- Turns the rotor of a liquid selector valve and passes the spring force to it.
- Datum: the shaft's front end, which bears on the plastic rotor; distances rearward, in mm.
- Two 2 x 6 pins drive the rotor and stand 1.5 out of the front, on a radius of 4.5, at 60 and 270 degrees from the cross pin's line, counterclockwise as seen from the front.
- A thrust bearing, 6 bore and 14 outside, bears at 5. Springs behind it push forward with 215 N.
- Two plain bushes of 6.03 bore lie at 16.4 to 24.4 and 34.5 to 42.5.
- A motor coupling takes a 2 mm cross pin at 49. Its 6.3 bore is free to 54.
- Housing bore round the front: 15.
- Torque: 0.18 N m in use, 1.4 if the rotor sticks.
- Seepage of dilute acid is possible at the front.
- 60 a year.

Head and stem are turned as one piece from 316 stainless steel bar, so the face that carries the rotor stays square to the stem. 303 is the wrong steel for this place: the sulphur that makes it easy to turn also lets dilute acid pit it, and acid may seep to the front. 316 has very little sulphur, and molybdenum against pitting. It is slower to turn and drill, which matters little at 60 a year. The head is 14 mm across, 0.5 mm clear of the housing all round. It is 5 mm thick, which holds 4.5 mm of each rotor pin.

The stem measures 5.98 mm and runs in the bushes with 0.05 mm of play. With its head the shaft is 52 mm long: 2 mm of steel remain behind the cross pin's hole, and 2 mm of room in the coupling.

All three pin holes are 1.98 mm, for a press fit, and those in the head are reamed in a jig.

A stuck rotor is the worst case. The cross pin then shears at the stem's surface with 1.4 N m / 6 mm = 233 N on each side, or 74 MPa. The stem, weakened by the hole, sees a nominal 46 MPa.

The part in FreeCAD (millimetres):

```python
"""Selector shaft. Of 316 stainless steel, not 303, since dilute acid may seep to its head."""

from math import cos, radians, sin

import FreeCAD as App
import Part
from FreeCAD import Vector

UP = Vector(0, 0, 1)
RIGHT = Vector(1, 0, 0)
BREAK, LEAD_IN = 0.3, 0.5
PIN_HOLE = 1.98


def polar(r, angle):
    return r * cos(radians(angle)), r * sin(radians(angle))


ROTOR_PINS = [polar(4.5, a) for a in (270, 60)]  # not opposite, so that the rotor goes on one way only
SHAFT_D, SHAFT_HEAD_D, SHAFT_HEAD, SHAFT_L = 6, 14, 5, 52
CROSS_PIN_AT = 49


def hole(shape, start, way, d, depth):
    """A hole from start along way, with a flat floor."""
    return shape.cut(Part.makeCylinder(d / 2, depth, start, way))


def pierce(shape, spots, d, thickness, z=0):
    for x, y in spots:
        shape = hole(shape, Vector(x, y, z), UP, d, thickness)
    return shape


def section(*outline):
    """Half the section of a round piece, from its corners (diameter, z)."""
    points = [Vector(d / 2, 0, z) for d, z in outline]
    return Part.Face(Part.makePolygon(points + points[:1]))


def solid(outline):
    """The section of a round piece without a bore."""
    return section((0, outline[0][1]), *outline, (0, outline[-1][1]))


SHAFT_OUTLINE = [(SHAFT_D - 1, -SHAFT_L), (SHAFT_D - 0.02, LEAD_IN - SHAFT_L), (SHAFT_D - 0.02, -SHAFT_HEAD), (SHAFT_HEAD_D, -SHAFT_HEAD), (SHAFT_HEAD_D, -BREAK), (SHAFT_HEAD_D - 2 * BREAK, 0)]

shaft = solid(SHAFT_OUTLINE).revolve(Vector(0, 0, 0), UP, 360)
shaft = pierce(shaft, ROTOR_PINS, PIN_HOLE, SHAFT_HEAD, -SHAFT_HEAD)
shaft = hole(shaft, Vector(-SHAFT_D, 0, -CROSS_PIN_AT), RIGHT, PIN_HOLE, 2 * SHAFT_D)

result = shaft
Part.show(result)
```
